Fitters reach a pinion through an opening 278 mm long and 122 mm high in each side of a plastering machine's drive box, and this cover keeps mortar out of it in between; with one on either side, 600 are needed a year. Measured from the opening's lower front corner, the hinge pins stand 20 mm in front, with 6 mm knuckles, and their leaves have 3 mm rivets 7 mm behind the corner at heights of 8, 28, 94 and 114 mm. A quarter-turn lock with a 16 mm barrel sits 258 mm back and 61 mm up, the box's lid hangs down to 12 mm above the opening, and the cover must swing right round by 180 degrees.

The cover carries no load but its own, so flat aluminium sheet of 1.5 mm is enough, and it doesn't rust when rinsed.

It overlaps the opening by 14 mm at the hinge side and 10 mm on the other three, which makes it 302 x 142 mm. Its front edge stays 3 mm behind the hinge knuckles, and its top edge 2 mm under the lid.

The outline, the four rivet holes and the lock hole are symmetrical about mid-height, and the sheet has no bends. One piece therefore serves both sides of the machine.

The laser cuts everything in one go: 3.1 mm rivet holes, a 16.2 mm lock hole and corners of 4 mm radius. The straight edges are brushed by 0.3 mm for the hands before powder coating. The four rivet holes are plugged for the coating, since 0.06 mm of powder on their walls would leave only 2.98 mm for a 3 mm rivet.

The model, in build123d:

```python
"""Door. y runs back and z up from the bottom front edge of the drive box; the opening's lower front corner lies at y 92, z 44."""

from collections import defaultdict
from functools import cache
from math import acos, sin, tan
from build123d import *

COVER = 1.5
DOOR_Y = (78, 380)
DOOR_Z = (34, 176)
HINGE_Z = (62, 148)
WALL_RIVETS, DOOR_RIVETS = ([(y, z + dz) for z in HINGE_Z for dz in (-10, 10)] for y in (60, 99))
LOCK_AT = (350, 105)
EDGE_BREAK = 0.3
X, Y, Z = Vector(1, 0, 0), Vector(0, 1, 0), Vector(0, 0, 1)


def outline(*corners):
    """A face through (u, v) corners; a third number rounds that corner."""
    points, runs = [Vector(c[0], c[1]) for c in corners], []
    for k, (corner, p) in enumerate(zip(corners, points)):
        if len(corner) == 2 or not corner[2]:
            runs.append([p])
            continue
        a, b = (points[k - 1] - p).normalized(), (points[(k + 1) % len(points)] - p).normalized()
        half, r = acos(a.dot(b)) / 2, corner[2]
        runs.append([p + a * (r / tan(half)), p + (a + b).normalized() * (r / sin(half) - r), p + b * (r / tan(half))])
    edges = []
    for run, following in zip(runs, runs[1:] + runs[:1]):
        if len(run) == 3:
            edges.append(Edge.make_three_point_arc(*run))
        if (following[0] - run[-1]).length > 1e-6:
            edges.append(Edge.make_line(run[-1], following[0]))
    return Face(Wire(edges))


def rect(u0, u1, v0, v1, r=0):
    return outline((u0, v0, r), (u1, v0, r), (u1, v1, r), (u0, v1, r))


def disc(d, at=(0, 0)):
    return Face(Wire.make_circle(d / 2, Plane(origin=(*at, 0))))


def discs(d, spots):
    return [disc(d, at) for at in spots]


def pad(axis, start, end, *sketches, mode=Mode.ADD):
    """Extrudes sketches along an axis. They are drawn in (y, z) for "x", (x, z) for "y" and (x, y) for "z"."""
    plane, way = {"x": (Plane.YZ.offset(start), X), "y": (Plane.XZ.offset(-start), Y), "z": (Plane.XY.offset(start), Z)}[axis]
    extrude([plane.location * s for s in sketches], end - start, dir=way, mode=mode)


def cut(axis, start, end, *sketches):
    pad(axis, start, end, *sketches, mode=Mode.SUBTRACT)


def break_edges(builder, size, longer_than=20):
    """Chamfers the square edges of a sheet, and follows them round corners and bends. Size 0 leaves the piece as the laser cuts it."""
    normals = defaultdict(list)
    for face in builder.faces():
        for edge in face.edges().filter_by(GeomType.LINE):
            normals[edge].append(face.normal_at(edge @ 0.5))
    if size:
        chamfer([edge for edge, sides in normals.items() if edge.length > longer_than and abs(sides[0].dot(sides[-1])) < 0.01], size)


@cache
def make_door(edge=EDGE_BREAK):
    with BuildPart() as door:
        pad("x", -COVER / 2, COVER / 2, rect(*DOOR_Y, *DOOR_Z, 4))
        cut("x", -COVER, COVER, disc(16.2, LOCK_AT), *discs(3.1, DOOR_RIVETS))
        break_edges(door, edge)
    return door.part


result = make_door()
```
